Two of these carry the gripping pads in parallel-jaw pliers, so 40,000 a year. Measure x from the nose and y from the gripping plane. The pad is 25 mm long and 3.2 mm thick, with a cross-wise dovetail centred at x = 12.5: 2.3 mm high, 11.55 mm at its widest, 60° flanks, fitted 0.05 mm tight. The jaw moves between cheeks 8.2 mm apart. It hangs on a 4.9 mm screw shoulder at (27, 6.5). A 3.45 mm pin at y = 7.5 guides the tail, entering from behind at assembly, and travels from x = 60.2 shut to 53.4 open, where the jaw must stop. Under load, joint play moves the screw end 0.125 mm away from the gripping plane. Shut, 7.5 mm rivet heads sit at (43.5, 0). A 4.5 mm spring seats at (34, 8.2). The tip may be 8 mm high and takes 1,170 N.

I crop, notch and mill it from 12 × 8 mm bright C45 bar, whose drawn back and sides serve as datums, then harden and blacken it. The nose tapers to 7.2 mm. Above the dovetail's front corner 3.65 mm of steel remains, and 1,170 N × 6.75 mm gives about 440 MPa there, well within hardened C45.

The tail slot is 3.55 mm wide and open at the rear, with a chamfered mouth to find the pin. Its closed front end stops the opening. I set it at y = 7.375, so that the nose leads when empty and the face comes close to parallel once the load takes up the play. The screw hole is 5 mm, for 0.1 mm of running play. A notch of 7 mm radius passes the rivet heads with 0.75 mm to spare. The spring gets a blind pocket 4.8 mm wide and 7 mm deep, which guides its end.

The part in CadQuery (millimetres):

```python
"""Jaw."""

from math import cos, radians, sin, tan
import cadquery as cq

SWING = 20  # of each handle; the jaws open 10.5 mm
SCREW_X, SCREW_Y = 16.5, 6.5  # 150 N at the middle of the grips gives 580 N at the pads, about 520 after friction
SLOT_OFFSET = 1
PIN_X, PIN_Y = SCREW_X + SLOT_OFFSET * tan(radians(SWING / 2)), SCREW_Y + SLOT_OFFSET  # keeps the jaws parallel
SCREW_OPEN_X = -SCREW_X * cos(radians(SWING)) + SCREW_Y * sin(radians(SWING))
PIN_OPEN_X = PIN_X * cos(radians(SWING)) - PIN_Y * sin(radians(SWING))
PLAY, FIT = 0.1, 0.05  # running play of the pivots, the slots and beside each cheek; the closer fit of riveted pin and clamped screw
TOE_IN = (2 * PLAY + FIT) / 2  # the grip shifts a jaw by half the play in its hole, the centre rivets and the eye
JAW_L, JAW_H = 62.5, 13.2
JAW_W, BAR_H = 8, 12  # bright drawn flat bar
NOSE_L, NOSE_H, NOSE_R = 19, 7.2, 1
HOLE_X = 27
FACE_Y = JAW_H - BAR_H  # the steel behind the pad stands back from the gripping face
BEVEL_L, BEVEL_H = 5.5, 3.4
TAIL_CHAMFER, MOUTH_CHAMFER = 1.5, 0.5  # lead the tail into the handle and its slot onto the pin
TAIL = [(JAW_L - BEVEL_L, FACE_Y), (JAW_L, FACE_Y + BEVEL_H), (JAW_L, JAW_H - TAIL_CHAMFER), (JAW_L - TAIL_CHAMFER, JAW_H)]
NOTCH_X, NOTCH_Y, NOTCH_R = HOLE_X + SCREW_X, 4.5, 7  # clears the centre rivets
POCKET_X, POCKET_Y, POCKET_D = 34, 8.2, 4.8  # the spring's seat
PIN_BASE = PIN_OPEN_X - SCREW_OPEN_X
SLOT_X = HOLE_X + PIN_BASE  # the slot's end stops the opening
SLOT_Y = PIN_Y - TOE_IN  # the noses lead, and the pads lie parallel once the plated joints' play is taken up
PAD_L = 25
PAD_T = 3.2
SEAT_R = 3  # the seat runs out behind the pad, clear of its gate
DOVETAIL_W, DOVETAIL_H, DOVETAIL_ANGLE = 11.5, 2.3, 60
PIN_HOLE = 3.5
SCREW_HOLE = 5
PIN_D = PIN_HOLE - FIT
SLOT_W = PIN_D + PLAY  # leaves room for the quench and the pin's zinc; the slot is gauged after hardening


def dovetail(width):
    top = width / 2
    neck = top - DOVETAIL_H / tan(radians(DOVETAIL_ANGLE))
    return (
        cq.Workplane("XY", origin=(PAD_L / 2, PAD_T, 0))
        .polyline([(-neck, 0), (neck, 0), (top, DOVETAIL_H), (-top, DOVETAIL_H)])
        .close()
        .extrude(JAW_W, both=True)
    )


jaw = (
    cq.Workplane("XY")
    .polyline([(0, FACE_Y), *TAIL, (NOSE_L, JAW_H), (0, NOSE_H)])
    .close()
    .extrude(JAW_W / 2, both=True)
    .edges("|Z").edges("<X").edges(">Y")
    .fillet(NOSE_R)
)

seat = (
    cq.Workplane("XY", origin=(0, PAD_T - SEAT_R, 0))
    .slot2D(2 * (PAD_L + SEAT_R), 2 * SEAT_R)
    .extrude(JAW_W, both=True)
)
notch = (
    cq.Workplane("XY", origin=(NOTCH_X, NOTCH_Y - NOTCH_R, 0))
    .circle(NOTCH_R)
    .extrude(JAW_W, both=True)
)
slot = (
    cq.Workplane("XY", origin=(JAW_L, SLOT_Y, 0))
    .slot2D(2 * (JAW_L - SLOT_X) + SLOT_W, SLOT_W)
    .extrude(JAW_W, both=True)
)
jaw = jaw.cut(seat).cut(dovetail(DOVETAIL_W)).cut(notch).cut(slot)

# the two middle edges of the tail's end are the slot's mouth
jaw = (
    jaw.edges("|Z").edges(">X")
    .sort(lambda e: e.Center().y)[1:3]
    .chamfer(MOUTH_CHAMFER)
)

screw_hole = (
    cq.Workplane("XY", origin=(HOLE_X, SCREW_Y, 0))
    .circle(SCREW_HOLE / 2)
    .extrude(JAW_W, both=True)
)
pocket = (
    cq.Workplane("XZ", origin=(POCKET_X, 0, 0))
    .circle(POCKET_D / 2)
    .extrude(-POCKET_Y)
)

result = jaw.cut(screw_hole).cut(pocket)
```
